Removable cover for the front part of a transfer cart's long side. The same piece should fit left and right. All positions are in mm from the rear end of its space and the skirt's lower edge.

- Space: 1,195 long, up to the underside of a band at 260. Another skirt adjoins at the rear.
- Posts behind it, threaded M6, at 20, 475, 845 and 1,175 along, and at heights of 22 and 240.
- A lifting eye lies behind it at 335 along, 205 high. Its shackle needs an opening at least 150 wide, from the band down to 130.
- A stop button's housing, 73 square, passes through at 1,075 along, 121 high. Its flange lies on the outside and has four M4 screws on a 92 square.
- Air must reach the space behind, between eye and stop button.
- Knocks from feet and pallets; splash.
- 120 a year.

A flat sheet does the job, and being flat it serves both sides, with one face or the other outward. It is laser-cut from 3 mm S235 and painted; nothing needs folding, since the posts stiffen it.

The sheet is 1,193 × 258 mm, which leaves 1 mm at each end and 2 mm under the band, so one skirt comes off without moving the next. Eight holes of 7 mm give the M6 screws 1 mm of play for the welded posts.

The shackle's opening is a notch from the top edge, 170 mm wide, with its floor at 122 mm and 10 mm corners. An 80 mm square window clears the stop housing by 3.5 mm all round, and four 4.5 mm holes take its flange. Between the two, slots let air through. They are grouped into the picture of a wheel under a carriage, which is a free choice once the sheet is on the laser.

The model, in build123d:

```python
"""Front skirt. x is measured from the middle of the cart, so the rear end of the skirt's space is at x = 985; y is measured from the lower edge."""

from build123d import *

LENGTH = 4500
DECK_Z = 600
SKIRT_Z = 190
BAND = (70, 150, 8)  # box sections: width, height, wall
IN_X = LENGTH / 2 - BAND[0]
BAND_Z = DECK_Z - BAND[1]
SKIRT_T, SKIRT_GAP = 3, 2
SKIRT_ROWS = (212, 430)
FRONT_SKIRT = (985, IN_X, (1005, 1460, 1830, 2160))
POCKET, POCKET_R, POCKET_X = (170, 138), 10, (-780, 1320)
VENT_X, VENT_Z = (-1015, 1650), 314
VENT_HUB, VENT_RING, VENT_RIM, VENT_BAR, VENT_TAB, VENT_SLIT = 44, (64, 18), 94, (220, 62), (50, 24), 5
STOP_X, STOP_Z = 2060, 311
STOP_PITCH = 92
CUP = 70
WINDOW_Z = 299
CLEAR = {3: 3.4, 4: 4.5, 5: 5.5, 6: 6.6, 8: 9, 10: 11, 12: 13.5, 14: 16, 16: 17.5, 20: 22}


def corners(pitch, centre=(0, 0)):
    """The four corners of a rectangle."""
    return [(centre[0] + i * pitch[0] / 2, centre[1] + j * pitch[1] / 2) for i in (-1, 1) for j in (-1, 1)]


def vent():
    """The slots, shaped like a wheel under its carriage, that air the bay beside each pocket."""
    with BuildSketch() as slots:
        Circle(VENT_HUB / 2)
        for start in (190, 282):
            SlotArc(CenterArc((0, 0), VENT_RING[0], start, 68, mode=Mode.PRIVATE), VENT_RING[1])
        for start in (172, 223, 274, 325):
            SlotArc(CenterArc((0, 0), VENT_RIM, start, 43, mode=Mode.PRIVATE), VENT_SLIT)
        with Locations((0, VENT_BAR[1])):
            SlotOverall(VENT_BAR[0], VENT_SLIT)
            Rectangle(*VENT_TAB, align=(Align.CENTER, Align.MAX))
        for i in (-1, 1):
            with Locations((i * (VENT_RIM + 7), VENT_BAR[1] - 24)):
                SlotOverall(32, VENT_SLIT, rotation=i * 60)
    return slots.sketch


def skirt(start, end, columns, stop=None, bay=None, window=None):
    """A flat skirt, its x along the side and its y up from the lower edge. bay: which lifting pocket and vent it has."""
    height, slots = BAND_Z - SKIRT_GAP - SKIRT_Z, vent()
    with BuildPart() as sheet:
        with BuildSketch():
            with Locations(((start + end) / 2, height / 2)):
                RectangleRounded(end - start - SKIRT_GAP, height, 2)
            with Locations(*[(x, z - SKIRT_Z) for x in columns for z in SKIRT_ROWS]):
                Circle(7 / 2, mode=Mode.SUBTRACT)
            if bay is not None:
                with Locations((POCKET_X[bay], BAND_Z - SKIRT_Z)):
                    RectangleRounded(POCKET[0], 2 * POCKET[1], POCKET_R, mode=Mode.SUBTRACT)
                with Locations((VENT_X[bay], VENT_Z - SKIRT_Z)):
                    add(slots, mode=Mode.SUBTRACT)
            if stop is not None:
                with Locations((stop, STOP_Z - SKIRT_Z)):
                    RectangleRounded(CUP + 10, CUP + 10, 3, mode=Mode.SUBTRACT)
                with Locations(*corners((STOP_PITCH, STOP_PITCH), (stop, STOP_Z - SKIRT_Z))):
                    Circle(CLEAR[4] / 2, mode=Mode.SUBTRACT)
            if window:
                with Locations((window[0], WINDOW_Z - SKIRT_Z)):
                    RectangleRounded(*window[1], 4, align=(Align.CENTER, Align.MIN), mode=Mode.SUBTRACT)
        extrude(amount=SKIRT_T)
    return sheet.part


result = skirt(*FRONT_SKIRT, stop=STOP_X, bay=1)
```
